A delivery robot has a touch screen on its domed top. This part surrounds the screen and holds it there. The yearly number is 2,000.

Datum: middle of the frame's face; x across, y toward the user, z out of the screen, mm.

- Visible picture: 172 x 108.
- Screen glass and panel: 192 x 120. The glass is bonded behind the face; the panel's back lies at z -18.
- Dome underneath: a sphere of radius 1,800 about (0, -74.3, -1803.5). The part should flow into it without a visible step.
- The dome has a window of 214 x 126 below the screen. A rim 2 mm thick runs round it and reaches down to z -18, where the clamping plate bears on it.
- A clamping plate lies at z -18 inside, with 3.4 holes at (±101, ±42) for 2.9 tapping screws.
- Load: fingers, and a 40 N push.
- Wiped with household cleaner.

The dome lies 3.5 mm below the face at the far edge and 9 mm at the user's edge, so the frame is a low wedge. Its lower edge is cut to the same 1,800 mm sphere and seats all round. An 8 mm fillet blends the sides into the dome. It ends in an upright land of 0.6 mm, because a feather edge would not fill in the mould and would chip. On the plain dome the land would show as a step of 0.6 mm, where the brief allows none. So the land stands in a rebate, and the blend ends level with the dome. The dome's designer is asked for this rebate: 0.6 mm deep, from the window to 0.3 mm beyond the frame's edge.

ABS is moulded with a wall of 2.5 mm. The face measures 216 x 134 mm and covers the 192 x 120 mm glass, which is bonded behind it on a rim 10 mm wide at the sides and 6 mm wide along the other two edges. The picture opening flares by 20 degrees toward the user, so no deep edge collects dirt.

Four posts go down through the dome's window to the clamping plate. They are 6.5 mm thick at the tip, with pilot holes for the tapping screws, and pass the panel's sides with about 1.5 mm. A post with a solid root would be 7 mm thick where it meets the 2.5 mm face, which would leave a sink mark on the face. So the pilot holes run up to z -1.5, and a groove 1 mm wide and 1 mm deep runs round each post's root; both leave 1.5 mm of the face. The post's wall between them is about 2.5 mm thick, like the face. The window's rim and the panel's back both lie at z -18. If the posts ended there too, then with a rim only 0.1 mm short the plate would stop on posts and panel, and the frame would stay loose. So the posts are 0.5 mm longer, to z -18.5: the plate stops on them alone, and the screws don't bend the face. A foam strip 1 mm thick on the plate, squeezed to half by the rim, holds the frame down on the dome. The plate's designer is asked for this strip, and to set the plate 0.5 mm lower, at z -18.5. The glass's bond then takes the 40 N push, on average 0.009 N/mm² over its 4,464 mm², and 0.036 N/mm² at its corner if the push is in a corner of the picture. Acrylic foam tape bears about 0.08 N/mm² for a short time.

CAD program (CadQuery, mm):

```python
"""Screen frame."""

import math
import cadquery as cq

DRAFT = 1
FAR = 300  # beyond the frame on every side
TOP_Z = 923
TOP_SLOPE = 0.27
CROWN = 11
CROWN_R = 1800
SCREEN_AT, SCREEN_TILT, SCREEN_VIEW = (0, -80, 959), 10, (172, 108)
FRAME_TOP, FRAME_FOOT, FRAME_H, FRAME_T = (216, 134, 10), (246, 160, 22), 22, 2.5
FRAME_BLEND, FRAME_BLEND_SINK, FRAME_LAND = 8, 0.7, 0.6  # the blend ends in an upright land, so that it has no feather edge; the land stands in a rebate of the dome
PANEL_SEAT = 18
POST_FOOT = PANEL_SEAT + 0.5  # the clamping plate stops on the posts alone, clear of the panel's back
POST_SKIN, POST_GROOVE_D = 1.5, 9.2  # face left over pilot hole and groove, which keep the posts' roots from leaving sink marks
FRAME_BOSSES = [(x, y) for x in (-101, 101) for y in (-42, 42)]
BOSS_D, PILOT_D = 6.5, 2.3  # for 2.9 mm tapping screws
SCREEN = cq.Plane(SCREEN_AT, xDir=(1, 0, 0), normal=(0, math.sin(math.radians(SCREEN_TILT)), math.cos(math.radians(SCREEN_TILT))))
TOP = cq.Plane((0, 0, TOP_Z), xDir=(1, 0, 0), normal=(0, TOP_SLOPE, 1))


def pegs(z, length, diameter, draft):
    """Round pegs at the bosses, from z upwards; with draft they widen as they go."""
    peg = cq.Solid.makeCone(diameter / 2, diameter / 2 + length * math.tan(math.radians(draft)), length, cq.Vector(0, 0, z))
    return cq.Workplane("XY").pushPoints(FRAME_BOSSES).eachpoint(lambda loc: peg.moved(loc), True)


def rounded_rect(width, depth, corner):
    return cq.Sketch().rect(width, depth).vertices().fillet(corner)


def crown(inset=0):
    """In the screen's own plane."""
    centre = TOP.origin + TOP.zDir * (CROWN - CROWN_R)
    at = cq.Location(cq.Plane(centre, xDir=TOP.zDir * -1, normal=TOP.yDir))
    ball = cq.Solid.makeSphere(CROWN_R - inset, angleDegrees1=-90, angleDegrees2=90)
    return cq.Workplane(obj=ball.moved(cq.Location(SCREEN).inverse * at))


def frame_body(inset=0):
    """In the screen's own plane."""
    sections = [
        rounded_rect(width - inset, depth - inset, corner - inset / 2).moved(cq.Location(cq.Vector(0, 0, z - inset)))
        for (width, depth, corner), z in ((FRAME_TOP, 0), (FRAME_FOOT, -FRAME_H))
    ]
    return cq.Workplane("XY").placeSketch(*sections).loft(ruled=True).edges(">Z").fillet(4 - inset)


def make_screen_frame():
    slab = cq.Workplane("XY", origin=(0, 0, -2 * FRAME_H)).box(2 * FAR, 2 * FAR, 3 * FRAME_H, centered=(True, True, False))
    frame = frame_body().union(crown(FRAME_BLEND_SINK).intersect(slab))
    foot = frame.faces("%SPHERE").val().innerWires()[0].Edges()
    frame = frame.newObject(foot).fillet(FRAME_BLEND)
    frame = frame.cut(crown())  # the blend ends level with the dome
    land = cq.Solid.extrudeLinear(frame.faces("%SPHERE").val(), cq.Vector(0, 0, -FRAME_LAND))
    frame = frame.union(cq.Workplane(obj=land))  # the land takes the gate, near each corner on the user's side
    frame = frame.cut(frame_body(FRAME_T))
    window = (
        cq.Workplane("XY", origin=(0, 0, -FRAME_T))
        .placeSketch(rounded_rect(*SCREEN_VIEW, 1.5))
        .extrude(FRAME_T, taper=-20)
    )
    return (
        frame.cut(window)
        .cut(pegs(-2 * FRAME_T, 2 * FRAME_T - POST_SKIN, POST_GROOVE_D, -DRAFT))  # the post leaves a groove 1 wide of this
        .union(pegs(-POST_FOOT, POST_FOOT - 1, BOSS_D, DRAFT))
        .cut(pegs(-POST_FOOT, POST_FOOT - POST_SKIN, PILOT_D + 0.1, -0.6 * DRAFT))
    )


result = make_screen_frame()
```
